- Carries the last axis' drive through a robot's wrist neck, from a splined sleeve to a mitre gear.
- Datum: the mitre pair's apex; distances run back along the shaft.
- Mitre gear: 15 mm bore with a 5 mm keyway, hub from 15 to 40. It runs in its own bearing and has to be held both ways on the shaft.
- Another shaft crosses ahead: stay 10 mm from the apex.
- Sleeve: 18 mm outside, internal involute spline of module 0.6 with 22 teeth, engaging from 568 to 584. From 553 to 568 it has a plain 14.8 mm mouth. It is bonded on.
- All round turns a tube of 20 mm bore.
- Beyond the sleeve, the next bearing lies 620 mm from the apex.
- 31 N m at peak, 1,800 rpm.
- 300 a year.

This is a long thin shaft in a 20 mm tube, so its body is 18 mm: 1 mm clear all round, and as stiff as the room allows. Between its supports, some 0.59 m apart, it would whirl at about 6,000 rpm, well above 1,800.

At the gear it steps down to 15 mm. The shoulder at 40 and a circlip at 15 hold the hub, and a 22 mm keyseat lies between them. The shaft ends 12 mm from the apex.

At the other end 16 mm of spline are hobbed. Behind it a relief of 11.6 mm lets the hob run out, and the body's shoulder at 553 stops the sleeve. That relief is the weakest section: 31 N m raises 100 MPa of shear, which heat-treated 42CrMo4 carries easily.

The gear's hub runs in the bearing, not the shaft, so the shaft needs no ground seat. Both ends are turned on heat-treated bar.

The part in CadQuery (millimetres):

```python
"""J6 stub, along Z. The mitre pair's apex lies at z = 1480, and the brief's distances run back from it toward -Z."""

import math
import cadquery as cq

FOREARM_LENGTH = 1480  # z of the mitre pair's apex
LEAD_IN = 0.5
SLIP = 0.04  # comes off a sliding shaft
BACKLASH = 0.025
KEYS = {15: (5, 5, 3, 22)}
CIRCLIPS = {15: (14.3, 1, 18.5)}

SMALL_MITRE_SEAT = (15, 40)
J6_SPLINE = (0.6, 22)  # module, teeth
STUB_HOB_ROOM = 15  # the relief in which the hob runs out
STUB_SPLINE = (896, 912)
SMALL_MITRE_KEY = sum(SMALL_MITRE_SEAT) / 2


def tooth_half(module, teeth, radius, backlash=BACKLASH):
    """Half the angle, in radians, that a 20 degree involute tooth fills at a radius."""
    pitch = module * teeth / 2

    def involute(r):
        a = math.acos(min(1, pitch * math.cos(math.radians(20)) / r))
        return math.tan(a) - a

    return (math.pi * module / 2 - backlash) / (2 * pitch) + involute(pitch) - involute(radius)


def flank_radii(module, teeth, low, high, count):
    """Radii from low, or from the base circle, to high, at even steps of the involute's roll."""
    base = module * teeth / 2 * math.cos(math.radians(20))
    first, last = (math.sqrt(max(0, r * r - base * base)) for r in (low, high))
    return [math.hypot(base, first + (last - first) * k / (count - 1)) for k in range(count)]


def toothed_outline(module, teeth, z):
    """A spur gear's outline with a tooth on +X; its tips run out past the blank. A flank is two arcs, and runs radially under the base circle."""
    pitch = module * teeth / 2
    root = pitch - 1.25 * module
    radii = flank_radii(module, teeth, root, pitch + 1.1 * module, 5)

    def at(k, side, r):
        angle = 2 * math.pi * k / teeth + side * tooth_half(module, teeth, r)
        return r * math.cos(angle), r * math.sin(angle)

    outline = cq.Workplane("XY", origin=(0, 0, z)).moveTo(*at(0, -1, root))
    for k in range(teeth):
        up = [at(k, -1, r) for r in radii]
        down = [at(k, 1, r) for r in reversed(radii)]
        outline = (
            outline.lineTo(*up[0])
            .threePointArc(up[1], up[2])
            .threePointArc(up[3], up[4])
            .lineTo(*down[0])
            .threePointArc(down[1], down[2])
            .threePointArc(down[3], down[4])
            .lineTo(*at(k, 1, root))
        )
        if k < teeth - 1:
            outline = outline.lineTo(*at(k + 1, -1, root))
    return outline.close()


module, teeth = J6_SPLINE
z0, z1 = STUB_SPLINE
tip = module * (teeth + 2) / 2
relief = module * (teeth - 2.6) / 2
body = 18 / 2
journal = (15 - SLIP) / 2
groove, groove_width = CIRCLIPS[15][0] / 2, CIRCLIPS[15][1] + 0.1
relief_end = z1 + STUB_HOB_ROOM
shoulder = FOREARM_LENGTH - SMALL_MITRE_SEAT[1]
clip = FOREARM_LENGTH - SMALL_MITRE_SEAT[0]
end = FOREARM_LENGTH - 12

# grooves keep their edges sharp
shaft = (
    cq.Workplane("XZ")
    .polyline([
        (0, z0),
        (tip - LEAD_IN, z0),
        (tip, z0 + LEAD_IN),
        (tip, z1),
        (relief, z1),
        (relief, relief_end),
        (body, relief_end),
        (body, shoulder - LEAD_IN),
        (body - LEAD_IN, shoulder),
        (journal, shoulder),
        (journal, clip),
        (groove, clip),
        (groove, clip + groove_width),
        (journal, clip + groove_width),
        (journal, end - LEAD_IN),
        (journal - LEAD_IN, end),
        (0, end),
    ])
    .close()
    .revolve(360, (0, 0), (0, 1))
)

tooth_gaps = (
    cq.Workplane("XY", origin=(0, 0, z0))
    .circle(tip + module)
    .extrude(z1 - z0)
    .cut(toothed_outline(module, teeth, z0).extrude(z1 - z0))
)

# the round-ended key's seat, on the +X side of the shaft
key_width, _, key_depth, key_length = KEYS[15]
key_seat = (
    cq.Workplane("YZ", origin=(15 / 2 - key_depth, 0, FOREARM_LENGTH - SMALL_MITRE_KEY))
    .slot2D(key_length, key_width, 90)
    .extrude(10)
)

result = shaft.cut(tooth_gaps).cut(key_seat)
```
